The splash shield of our plate washer swings on two shoulder screws, one in each side of a 3 mm ABS cover. That wall is too thin for a thread, so I need something behind it to hold the screw.

Take the pivot axis as datum, with x = 0 where the screw's shoulder seats and x positive outward. The wall's inner face crosses the axis at x = 1.4 and leans inward by 4 degrees toward the top. Its hole is 6.4 mm. The screw has a 6 mm shoulder and an M4 thread 10 mm long. The shield pulls with up to 20 N in any direction at x = 8.8.

Inside the cover there is 18 mm of depth from x = 0, and the cover's roof is 8 mm above the axis. We need 800 a year.

ABS bonds to an ABS wall with solvent, so no fastener shows outside. The block is milled from plate: 16 mm long, 12 mm high, and 14 mm deep behind the screw's seat. Its outer face is cut at the wall's 4 degrees, so that the whole face takes the bond while the screw stays level.

The 20 N acts 7.4 mm outside that face, a moment of 148 N mm. On a 16 x 12 mm face with its 6.4 mm hole that is about 0.4 MPa, little for a solvent joint.

From the sloping face a 6.4 mm counterbore goes down to a flat at x = 0. The shoulder stops there square to the axis, whatever the slope. The M4 hole runs right through, so the screw's whole thread engages and the tap has a free exit.

CAD program (build123d, mm):

```python
"""Pivot block."""

import math
from build123d import *

def tan(degrees):
    return math.tan(math.radians(degrees))


UP = (0, 0, 1)
LEFT = (-1, 0, 0)
RIGHT = (1, 0, 0)
BACK = (0, 1, 0)
ON_BASE = (Align.CENTER, Align.CENTER, Align.MIN)
SKIN = 3
SIDE_DRAFT = 4
SHOULDER_Z = 154
SHOULDER_HALF = 147
PIVOT_Z = 143
PIVOT_HOLE = 6.4
PIVOT_SEAT_X = 143.4
PIVOT_BLOCK = (15, 16, 12)  # glued to the inside of the cover's side wall


def at(x, y, z, way=UP, x_dir=None):
    """The place of a copy whose own z points that way."""
    return Location(Plane((x, y, z), x_dir=x_dir or (BACK if way in (LEFT, RIGHT) else RIGHT), z_dir=way))


def outline(corners):
    """A polygon of (x, y, corner radius)."""
    with BuildSketch() as sketch:
        Polygon(*[c[:2] for c in corners], align=None)
        for x, y, radius in corners:
            if radius:
                fillet(sketch.vertices().sort_by_distance((x, y, 0))[0], radius)
    return sketch.sketch


def inside_shoulder(z):
    return SHOULDER_HALF - SKIN + (SHOULDER_Z - z) * tan(SIDE_DRAFT)


PIVOT_BLOCK_SECTION = [(-PIVOT_BLOCK[0] + 1, -PIVOT_BLOCK[2] / 2, 0), *[(inside_shoulder(PIVOT_Z + z) - PIVOT_SEAT_X, z, 0) for z in (-PIVOT_BLOCK[2] / 2, PIVOT_BLOCK[2] / 2)],
                       (-PIVOT_BLOCK[0] + 1, PIVOT_BLOCK[2] / 2, 0)]

with BuildPart() as block:
    with BuildSketch(Plane.XZ):
        add(outline(PIVOT_BLOCK_SECTION))
    extrude(amount=PIVOT_BLOCK[1] / 2, both=True)
    with Locations(at(0, 0, 0, RIGHT)):
        Cylinder(4 / 2, 2 * PIVOT_BLOCK[0], mode=Mode.SUBTRACT)
        Cylinder(PIVOT_HOLE / 2, 5, align=ON_BASE, mode=Mode.SUBTRACT)

result = block.part
```
